- Carries a glass code disc on the end of a small motor's shaft, square and centred.
- Measured from the shaft's end face: the shaft is 2.97 mm across, and the motor's rotor, 9.5 mm across, begins 2 mm along it.
- Disc: 14 mm outside, 5 mm bore, 0.5 mm thick. Its read face must be level with the shaft's end, with nothing standing proud of it.
- Speed 600 rpm, both ways. The load is only the disc's own 0.2 g.
- Indoors, 20 to 25 °C, some grease vapour.
- 600 a year are needed.

There are 2 mm between the disc's read face and the rotor, and the hub fills them. It rests on the rotor's face, so the disc's height needs no setting.

The first 0.5 mm is a spigot of 4.97 mm that centres the disc and ends level with its read face. Behind it a 7 mm flange, 1.5 mm thick, gives the glass a flat ring 1 mm wide to be bonded on. The 3 mm bore runs through both steps, so the shaft is held over 1.7 mm, up to the bore's chamfer.

Disc and shaft are bonded, with 0.03 mm of play for the adhesive. A set screw would push so short a hub off centre.

It is turned from aluminium. Bore, spigot and flange face come from one chucking, which keeps the disc centred. The back face, resting on the rotor, sets it square: the bore's play alone would let the hub tilt by 1° (0.03 mm in 1.7 mm). So the back face is turned parallel to the flange face within 0.01 mm. The bore and the flange's rim have 0.3 mm chamfers on the rotor's side.

CAD program (CadQuery, mm):

```python
"""Encoder hub."""

import cadquery as cq

lead_in = 0.3                         # chamfer of the bore and the flange's rim, on the rotor's side
bond = 0.03                           # play of a bonded seat, taken off the shaft
rotor_seat = 3
disc_bore = 5
disc_t = 0.5
hub_d = 7
hub_h = 1.5

result = (
    cq.Workplane("XY")
    .circle((disc_bore - bond) / 2)
    .extrude(disc_t)
    .faces(">Z")
    .workplane()
    .circle(hub_d / 2)
    .extrude(hub_h)
    .faces(">Z")
    .workplane()
    .hole(rotor_seat)
    .faces(">Z")
    .edges()
    .chamfer(lead_in)
)
```
